A lifting cylinder's barrel slides up and down a fixed column and carries a glass gripper on a hinge. One such part closes each end of the barrel.

Positions are forward / left of the barrel's axis, in mm:
- column rod, 40 mm, at 0 / 0; barrel flange, 90 mm across, with four M10 threads on a 70 mm circle;
- guide rod at −30.8 / −62, in a flanged bush of 34 mm, 14 mm long behind its flange;
- hinge pin, 20 mm, at 17 / 115;
- 16 mm lock pin at 17 / 65 (gripper ahead) or 67 / 115 (swung);
- M12 stop screw at 55 / 174; M8 switch at 45 / 62.

Fixed uprights stand 25 to 95 mm behind the axis; there, stay within 88 mm of the middle. The lower one may carry 6.5 kN down at the hinge. 200 a year.

Everything here lies in one plane, so a flat plate does it, and one outline serves both ends of the barrel. I make it 15 mm thick, which gives the guide bush its full 14 mm seat.

The hinge is the load. The lower plate hangs under the barrel, so it is held by the two screws nearer the hinge and not by the flange's edge. At these screws, 90 mm from the pin, 6.5 kN makes 585 Nm. The plate is 104 mm wide there, 82 mm without the two screw holes, and sees about 190 MPa, a little over half of what S355 yields at.

The outline follows the uprights. Behind the barrel it stays narrow; on the left it steps forward to 15 mm behind the axis before it widens round hinge, lock holes and stop. The column rod passes with 1 mm all round, because the bushes guide and the plate shouldn't. Laser cutting gives the shape. The holes are drilled, and the bush's seat is bored.

The part in OpenSCAD (millimetres):

```openscad
// Carriage plate. Carries the left hinge, with a lock hole for each end of its swing and the stop that ends it.
// x runs forward and y to the left; the barrel's axis is at x = 375, y = 0.

$fn = 96;

function polar(r, angle, centre = [0, 0]) = centre + r * [cos(angle), sin(angle)];

function ring_of(count, d, start = 0, centre = [0, 0]) =
    [for (k = [0 : count - 1]) polar(d / 2, start + 360 * k / count, centre)];

CLEAR_10 = 11;  // clearance hole
SENSOR_THREAD = [8, 1];
PAD_T = 4;
RAIL_A = 282;
RAIL_W = 92;
GIB_W = 24;
GIB_PLAY = 0.2;
GIB_A = [for (side = [-1, 1]) RAIL_A + side * (RAIL_W / 2 + GIB_PLAY + PAD_T + GIB_W / 2)];
GIB_Y = 62;
ROD_A = 375;
ROD_D = 40;
GUIDE_BUSH = [30, 34, 16, 42, 2];
GUIDE_ROD_AT = [GIB_A[1], -GIB_Y];
CARRIAGE_T = 15;
BARREL_SCREWS = ring_of(4, 70, 45, [ROD_A, 0]);
SWIVEL_A = 392;
SWIVEL_Y = 115;
SWIVEL_EYE = 26;
SWIVEL_BUSH = [20, 23, 21.5, 30, 1.5];
LEFT_HINGE = [SWIVEL_A, SWIVEL_Y];
SWIVEL_LOCK_HOLE = 16;
SWIVEL_LOCK_R = 50;
LEFT_LOCKS = [for (angle = [-90, 0]) polar(SWIVEL_LOCK_R, angle, LEFT_HINGE)];  // looking ahead, and swung
LEFT_SENSOR = [420, 62];
LINK_EDGE_ANGLE = -33;
LEFT_STOP = polar(70, LINK_EDGE_ANGLE + 90, LEFT_HINGE);

function xy(p) = [p[0], p[1]];
function unit(v) = v / norm(v);

// The arc of radius r that rounds a corner, entered along u and left along v.
function corner_arc(corner, u, v, r) =
    let (
        turn = atan2(cross(u, v), u * v),
        side = sign(turn),
        heading = atan2(u[1], u[0]),
        start = corner - u * r * tan(abs(turn) / 2),
        centre = start + side * r * [-u[1], u[0]],
        steps = ceil($fn * abs(turn) / 360)
    )
    [for (k = [0 : steps])
        let (a = heading + turn * k / steps)
        centre + side * r * [sin(a), -cos(a)]];

// A polygon's points; the third number rounds that corner.
function outline(points) =
    let (n = len(points))
    [for (k = [0 : n - 1])
        let (
            corner = xy(points[k]),
            before = unit(corner - xy(points[(k + n - 1) % n])),
            after = unit(xy(points[(k + 1) % n]) - corner)
        )
        each corner_arc(corner, before, after, points[k][2])];

module holes(d, spots) {
    for (spot = spots)
        translate(spot) circle(d = d);
}

back = SWIVEL_A - SWIVEL_EYE;
front = SWIVEL_A + SWIVEL_LOCK_R + 22;
side_y = LEFT_STOP[1] + 16;

shape = outline([
    [320, 50, 20],
    [back - 6, 90, 20],
    [back - 6, SWIVEL_Y + SWIVEL_EYE, 30],
    [LEFT_STOP[0] - 10, side_y, 16],
    [front, side_y, 30],
    [front, 92, 20],
    [424, 45, 30],
    [424, -24, 20],
    [408, -46, 12],
    [372, -46, 5],
    [372, -86, 16],
    [320, -86, 22]
]);

linear_extrude(CARRIAGE_T)
    difference() {
        polygon(shape);
        holes(ROD_D + 2, [[ROD_A, 0]]);
        holes(GUIDE_BUSH[1], [GUIDE_ROD_AT]);
        holes(CLEAR_10, BARREL_SCREWS);
        holes(SWIVEL_BUSH[0], [LEFT_HINGE]);
        holes(SWIVEL_LOCK_HOLE, LEFT_LOCKS);
        holes(12, [LEFT_STOP]);
        holes(SENSOR_THREAD[0], [LEFT_SENSOR]);
    }
```
